The left palm of a show robot carries five fingers, each with its own actuator, inside a stretched silicone glove; the datum is the wrist axis, x to the fingertips, z out of the back of the hand. An aluminium tongue, 12 × 3 mm, brings it from the wrist, bearing on the plane y = −16.5 with holes at x = 26 and 39. Four knuckles stand 17.5 mm apart about (84, 2, 0) on a line turned 4°, and the thumb's is at (62, −44, −13), pointing 23° toward −y and 3° down, with its back rolled 58° toward −y. Each finger is 9.4 mm wide at its knuckle, with a second pivot 4 mm from it, 2.1 behind and 3.4 below; its actuator, 10 mm wide, swings on a pin 38.7 mm behind the knuckle and 6.2 above, and pushes with 36 N. All pins are 2 mm thick. Inside, without the ball of the thumb, the glove measures about 57 × 32 mm at x = 20 and 73 × 23 at x = 64. Sixty a year.

Each actuator pushes its knuckle away from its own rear pin, so the palm's main task is to tie those two pins together. I give every finger a trough: a 2.5 mm floor between ribs, which are 6.9 mm thick between neighbouring actuators. I estimate under 10 MPa from the 36 N, still to be tested. The thumb has a trough of its own, set at its angle.

Three long pins cross all four fingers. Their holes are reamed to 2.1 from both sides; the middle rib, which no reamer reaches, is printed wider. Narrow slots in the ribs take a clip for each pin. The thumb's holes are reamed to 1.98 and grip plain dowels.

Near the wrist, a 4 mm bulkhead fills the glove's section, so the glove grips it all round. It has openings for the tongue and the leads. Outer rib edges are rounded under the skin.

Troughs at two angles in one piece suit sintered PA12, and no mould is needed.

CAD program (CadQuery, mm):

```python
"""Left palm."""

import math
from itertools import accumulate
import cadquery as cq

UP = (0, 0, 1)
DOWN = (0, 0, -1)
BACK = (0, 1, 0)
BOTH = (1, -1)
FAR = 600
SKIN = 2.4  # on hands and neck; all skins are platinum silicone of Shore 00-30, with a modulus of 0.1 MPa
SLIDE = 0.3  # on each side of a sintered link that swings in a fork
NIP = 0.02
AS_PRINTED = 0.35  # on a sintered hole that no reamer reaches, and in which a pin is to be free
STRETCH = 0.15  # by which a skin is smaller than what it is pulled over
PILOT = 2.3  # for tapping screws in nylon

WRIST = dict(length=29, rise=3)
BLADE_Y = 15.5
ALONG_X = cq.Location(cq.Plane.named("YZ"))
GLOVE = ((-154, -29, 29, -29, 29, 2, 2), (-126, -30.5, 30.5, -30, 30, 2, 2), (-94, -30.5, 30.5, -27.5, 27.5, 2.2, 2.2), (-54, -28, 28, -23, 23, 2.5, 2.5), (-20, -26, 26, -19.5, 19.5, 2.8, 2.8),
         (-4, -26, 26, -18, 18, 3.2, 3.2), (12, -28.5, 28.5, -19, 17.5, 3, 3.2), (26, -33, 32, -20.5, 16.5, 2.6, 3), (44, -38, 37, -19.5, 14, 2.8, 4), (64, -38.5, 39.5, -15, 12.6, 3.5, 4.6),
         (83, -37, 39.5, -11.5, 12.6, 5.4, 5.4), (91, -35, 37.5, -9, 10.1, 4.8, 4.8))
KNUCKLE_REACH = 10  # the glove bends over so much to each side of a joint
WEB_DROOP = 25  # of the webs between the fingers
THENAR = ((-52, -9.5, 9.5, -10, 9), (-40, -13, 12.5, -13, 13.5, 2.6, 2.6), (-18, -13.5, 13.5, -14, 14, 2.6, 2.6), (-2, -11.8, 11.8, -11.5, 12.2, 2.6, 2.6), (9, -10.4, 10.4, -10.4, 10.6, 2.2, 2.2))
KNUCKLES = cq.Location((84, 2, 0), (0, 0, 1), 4)
THUMB_AT = cq.Location((62, -44, -13), (0, 0, 1), -23) * cq.Location((0, 0, 0), (0, 1, 0), 3) * cq.Location((0, 0, 0), (1, 0, 0), 58)
FINGER_PITCH = 17.5
THUMB = (32, 16, 9.4)  # two links, radius
FINGER_SKIN = 1.6
TIP_R = 5.1
BONE_W = 9.4
CROSS_ARM, ANCHOR_ANGLE = 4, -121  # the crossed link's pin
PUSH_PIVOT = (-38.7, 6.2)
PUSHER_W = 10
PUSHER_EYE_W = 3
BED_Z, BED_TOP, BED_FRONT, CLEVIS_R, CLEVIS_W = -7, -4.5, -9, 2.7, 8.6  # the palm's trough for each actuator
TROUGH = [(PUSH_PIVOT[0] - CLEVIS_R, BED_Z), (BED_FRONT, BED_Z), (0, -6.2), (3.2, -2), (3.2, 3.2), (PUSH_PIVOT[0] - CLEVIS_R, 3.2)]
THUMB_RIB = (-19, -0.5)  # along the wrist plate the thumb's upper rib is lower: as far as x, and its top
PALM_W, THUMB_W = 67.6, 16  # over the troughs
FINGER_PIN = 2
PIN_PLAY = 0.1
E_CLIP_D = 4
E_SLOT_W = 0.8
WRIST_PLATE_T = 3
TONGUE_W = 12
TONGUE_L = 43
BULKHEAD = (18, 22)  # of the palm, from the wrist


def box(x0, x1, y0, y1, z0, z1):
    return cq.Workplane().box(x1 - x0, y1 - y0, z1 - z0, centered=False).translate((x0, y0, z0))


def placed(work, place):
    return cq.Workplane(obj=work.val().moved(place))


def even(rows, step):
    """Rows at even steps, on curves that pass through the given ones and never overshoot them."""
    runs = [math.hypot(b[0] - a[0], max(abs(v - u) for u, v in zip(a[1:5], b[1:5]))) for a, b in zip(rows, rows[1:])]
    rates = [[(v - u) / h for u, v in zip(a, b)] for a, b, h in zip(rows, rows[1:], runs)]
    slopes = [rates[0], *([2 * p * q / (p + q) if p * q > 0 else 0 for p, q in zip(a, b)] for a, b in zip(rates, rates[1:])), rates[-1]]
    marks, count, out = [0, *accumulate(runs)], max(round(sum(runs) / step), 5), []
    for i in range(count + 1):
        s = i * marks[-1] / count
        k = min(sum(m <= s for m in marks), len(runs)) - 1
        t, h = (s - marks[k]) / runs[k], runs[k]
        out.append([(1 + 2 * t) * (1 - t) ** 2 * a + t * (1 - t) ** 2 * h * p + t * t * (3 - 2 * t) * b + t * t * (t - 1) * h * q
                    for a, b, p, q in zip(rows[k], rows[k + 1], slopes[k], slopes[k + 1])])
    return out


def form(rows, wall=0, sculpt=None, step=20, count=24):
    """A smooth solid along z through rows (z, x0, x1, y0, y1, fullness in front, fullness behind); the last two may be left off.
    Fullness 2 is an ellipse. With wall: the body that lies so far inside, and runs out at both ends. sculpt moves each point."""
    rows = even([(*r[:5], *(r[5:7] or (2.2, 2.2)), (r[3] + r[4]) / 2) for r in rows], step)
    sections = []
    for k, (z, *sides, n_front, n_back, mid) in enumerate(rows):
        a, b = rows[max(k - 1, 0)], rows[min(k + 1, len(rows) - 1)]
        x0, x1, y0, y1 = (v + sign * wall * min(math.hypot(1, (b[i + 1] - a[i + 1]) / (b[0] - a[0])), 2.2) for i, (v, sign) in enumerate(zip(sides, BOTH * 2)))
        z += 0.2 * wall * ((k == len(rows) - 1) - (k == 0))
        points = []
        for j in range(count):
            turn = 2 * math.pi * j / count - math.pi
            u, v = math.sin(turn), -math.cos(turn)
            n = n_front if v < 0 else n_back
            r = (abs(u) ** n + abs(v) ** n) ** (-1 / n)
            point = ((x0 + x1) / 2 + (x1 - x0) / 2 * u * r, mid + (mid - y0 if v < 0 else y1 - mid) * v * r, z)
            points.append(cq.Vector(*(sculpt(*point) if sculpt else point)))
        spline = cq.Edge.makeSpline(points, periodic=True, parameters=list(range(count + 1)))
        sections.append(cq.Wire.assembleEdges([spline]))
    return cq.Workplane(obj=cq.Solid.makeLoft(sections))


def ramp(value, start, end):
    t = min(max((value - start) / (end - start), 0), 1)
    return t * t * (3 - 2 * t)


def polar(r, angle):
    return r * math.cos(math.radians(angle)), r * math.sin(math.radians(angle))


ANCHOR = polar(CROSS_ARM, ANCHOR_ANGLE)
DIGIT_AT = {**{name: KNUCKLES * cq.Location((0, (k - 1.5) * FINGER_PITCH, 0)) for k, name in enumerate(("index", "middle", "ring", "little"))}, "thumb": THUMB_AT}
PALM_PINS = (((0, 0), -1, UP), (ANCHOR, 1, DOWN), (PUSH_PIVOT, 1, UP))


def ball_of_thumb(x, y, z):
    swell = ramp(x, -8, -30) * ramp(y, 10, -6) * ramp(z, 8, 36) * ramp(z, 76, 56)
    return x - 8 * swell, y - 8 * swell, z


def bent(y, z, joint, angle, reach):
    """A point of a straight limb, when all beyond a joint is turned toward the palm."""
    c, s = polar(1, angle * ramp(z, joint - reach, joint + reach))
    return y * c - (z - joint) * s, joint + (z - joint) * c + y * s


def hand_form(wall):
    """The inside of forearm and palm, which ends at the knuckles."""
    def sculpt(*point):
        x, y, z = ball_of_thumb(*point)
        return x, *bent(y, z, KNUCKLES.toTuple()[0][0], WEB_DROOP, KNUCKLE_REACH)

    return placed(form(GLOVE, wall, sculpt, step=6, count=32), ALONG_X)


def thumb_form(wall):
    """The inside of the straight thumb."""
    length, mid, r = THUMB
    rows = [(z, x0 + wall, x1 - wall, y0 + wall, y1 - wall, *n) for z, x0, x1, y0, y1, *n in (*THENAR, (length, -r, r, -r, r))]
    rows.append((length + mid + 4.4, -TIP_R, TIP_R, -TIP_R, TIP_R))
    return placed(form(rows, step=4, count=12), ALONG_X)


CHEEK_Y = BLADE_Y - WRIST["length"] - WRIST["rise"]
PALM_SCREWS = [(26, 0), (39, 0)]


def clip_seat(at, end, way):
    """The middle of a long pin's groove; x points out of the clip's slot."""
    return KNUCKLES * cq.Location(cq.Plane((at[0], end * FINGER_PITCH, at[1]), way, BACK))


def trough(half):
    return (
        cq.Workplane("XZ", origin=(0, half, 0))
        .polyline(TROUGH).close().extrude(2 * half)
        .edges(cq.selectors.BoxSelector((-1, -1, -7), (4, 1, -1))).fillet(2)
        .edges(cq.selectors.NearestToPointSelector((3.2, 0, 3.2))).fillet(3)
    )


def clevis(half):
    x, z = PUSH_PIVOT
    return box(x - CLEVIS_R, x + CLEVIS_R, -half, half, BED_Z, z + CLEVIS_R).edges("|Y and >Z").fillet(2.5)


def pin_holes(place, d, width):
    pins = cq.Workplane("XZ", origin=(0, width / 2, 0)).pushPoints([at for at, *_ in PALM_PINS]).circle(d / 2).extrude(width)
    return placed(pins, place)


def make_palm():
    """A seat for the wrist plate, a bulkhead that the glove grips, and a trough for each finger, whose ribs take the thrust between actuator pin and knuckle pin."""
    (x, z), bay, fork, eye = PUSH_PIVOT, PUSHER_W / 2 + SLIDE, BONE_W / 2 + SLIDE, PUSHER_EYE_W / 2 + SLIDE
    palm = (
        box(BULKHEAD[0], TONGUE_L + 2, CHEEK_Y, CHEEK_Y + 9.5, -5, TONGUE_W / 2)
        .union(box(*BULKHEAD, -FAR, FAR, -FAR, FAR).intersect(hand_form(SKIN - STRETCH)))
        .union(box(BULKHEAD[0], BULKHEAD[0] + 2, -FAR, FAR, -FAR, FAR).intersect(placed(thumb_form(FINGER_SKIN - STRETCH), THUMB_AT)))
        .union(
            cq.Workplane(origin=(0, 0, BED_Z))
            .polyline([(20, -24), (44, -30), (50, -30), (50, 30), (44, 30), (20, 22)]).close().extrude(3)
        )
    )
    for place, width, ears in ((KNUCKLES, PALM_W, 3 * FINGER_PITCH + CLEVIS_W), (THUMB_AT, THUMB_W, CLEVIS_W)):
        for body, w, top, r in ((trough, width, 12, 3), (clevis, ears, z + CLEVIS_R + 0.1, 2)):  # rounded where the glove lies over them
            rounded = box(-60, 12, -w / 2, w / 2, BED_Z, top).edges("|X").fillet(r)
            palm = palm.union(placed(body(w).intersect(rounded), place))
    palm = palm.union(
        cq.Workplane(origin=(0, 0, -11))
        .polyline([(20, -25), (44, -31), (48, -26), (48, -14), (20, -14)]).close().extrude(BED_Z + 12)
    )

    for place in DIGIT_AT.values():
        palm = (
            palm.cut(placed(box(x + CLEVIS_R, BED_FRONT, -bay, bay, BED_TOP, 12), place))
            .cut(placed(box(BED_FRONT, 12, -fork, fork, -12, 12), place))
            .cut(placed(box(x - CLEVIS_R - 0.5, x + CLEVIS_R, -eye, eye, -2, 12), place))
        )
    palm = palm.cut(placed(box(x - CLEVIS_R - 1, x + CLEVIS_R, 0, bay, -2, 2), DIGIT_AT["middle"]))  # this finger's lead turns aside for the seat
    palm = palm.cut(placed(box(x - 12, x, -eye, eye, -2, z), THUMB_AT))  # and the thumb's has a slot in the bulkhead

    palm = palm.cut(pin_holes(KNUCKLES, FINGER_PIN + PIN_PLAY, PALM_W))
    palm = palm.cut(pin_holes(KNUCKLES, FINGER_PIN + AS_PRINTED, FINGER_PITCH))  # no reamer reaches the middle rib
    palm = palm.cut(pin_holes(THUMB_AT, FINGER_PIN - NIP, THUMB_W))
    for at, end, way in PALM_PINS:
        half = CLEVIS_R + 1 if at == PUSH_PIVOT else 2.5  # the clip's slot runs right across the narrow clevis
        palm = palm.cut(placed(box(-E_CLIP_D / 2 - SLIDE, 8, -half, half, -E_SLOT_W / 2, E_SLOT_W / 2), clip_seat(at, end, way)))

    tongue = TONGUE_W / 2 + 0.2
    return (
        palm.cut(box(*BULKHEAD, CHEEK_Y - WRIST_PLATE_T - 0.5, CHEEK_Y, -tongue, tongue))
        .cut(box(BULKHEAD[1], TONGUE_L + 0.5, -40, CHEEK_Y, -tongue, tongue).cut(placed(clevis(CLEVIS_W / 2), THUMB_AT)))
        .cut(placed(box(x + CLEVIS_R, THUMB_RIB[0], 0, THUMB_W / 2, THUMB_RIB[1], 4), THUMB_AT))
        .cut(cq.Workplane("XZ", origin=(0, CHEEK_Y - WRIST_PLATE_T, 0)).pushPoints(PALM_SCREWS).circle(PILOT / 2).extrude(-11))
        .cut(box(*BULKHEAD, -6, 16, -2, 9).edges("|X").fillet(4))  # cable way
    )


result = make_palm()
```
